A signpost's pole stands in a flat flange, and a thin cover hides the joint. We need the part that braces pole to flange and holds the cover up. Heights are from the flange's top face, radii from the pole's axis.

- Pole: 304 stainless tube, 133 mm outside. Flange: 304 stainless, 210 mm outside.
- A weld with 2 mm legs runs round the corner between them.
- Six M10 screws with 16 mm heads stand on a 176 mm circle; the braces stand midway between them.
- The cover's underside is flat from radius 67 to 71 mm, at a height of 40.5 mm. Further out it falls at about 20°. It must rest on the braces.
- Worst load: someone hangs on the sign, which puts up to 4.6 kN of vertical force on one brace at the pole's wall.
- Dry hall, floor washed nearby.
- Six to a signpost, 360 a year.

The brace joins two stainless parts, so I make it of 304 too: it welds to both and does not rust when the floor is washed. A flat shape needs only laser cutting.

It is a 6 mm plate, 34 mm long on the flange and 40.5 mm high, the height at which the cover must lie. Its foot ends at radius 100.5, inside the flange's edge at 105. The top is 4 mm wide and ends at radius 70.5, so it touches only the flat part of the cover. From there the edge drops more steeply than the cover and stays clear of it.

The inner corner is cut off by 4 × 4 mm to pass the weld between pole and flange, with a gap of 1.4 mm to the face of a flat weld with 2 mm legs. A cut of 2 × 2 mm would lie right on that face, with no gap, and a bead that bulges or runs wide would hold the brace off pole and flange.

That leaves 36.5 mm of upright edge: 4,600 N / (36.5 × 6) gives 21 MPa of shear, which is low for this steel. The foot bears more, as the load at the pole's wall acts 19 mm from the middle of its 30 mm. If the foot alone takes that lever, its inner end sees 4,600 / (30 × 6) + 4,600 × 19 / (6 × 30² / 6) = 26 + 97 = 123 MPa, against a yield of about 210. Weld the brace along both sides with 3 mm legs: the two throats make 4.2 mm against 6 mm of plate, so the foot's welds see about 175 MPa. Legs of 2 mm would be too weak. The outer end is 4 mm high, not a sharp point that would burn away in the weld.

The model, in build123d:

```python
"""Gusset. x runs outward from the pole's wall (radius 66.5), y up from the flange's top face, z through the plate."""

from build123d import *

CONE_H = 74
CONE_T = 1.5
DISC_T = 20
FLANGE_T = 12
GUSSET_W, GUSSET_H, GUSSET_T, GUSSET_NOSE = 34, CONE_H - CONE_T - DISC_T - FLANGE_T, 6, 4
GUSSET_CUT = 4  # passes the weld between pole and flange, which has legs of 2


def outline(points, plane=Plane.XY):
    """A sketch through corners (u, v) or (u, v, radius)."""
    turn = sum(a[0] * b[1] - a[1] * b[0] for a, b in zip(points, [*points[1:], points[0]]))
    with BuildSketch() as sketch:
        Polygon(*(p[:2] for p in (points if turn > 0 else points[::-1])), align=None)
        for u, v, radius in (p for p in points if len(p) > 2):
            fillet(sketch.vertices().sort_by_distance((u, v, 0))[0], radius)
    return plane * sketch.sketch


GUSSET = [(0, GUSSET_CUT), (GUSSET_CUT, 0), (GUSSET_W, 0), (GUSSET_W, GUSSET_NOSE), (GUSSET_NOSE, GUSSET_H), (0, GUSSET_H)]

with BuildPart() as part:
    extrude(outline(GUSSET), GUSSET_T)

result = part.part
```
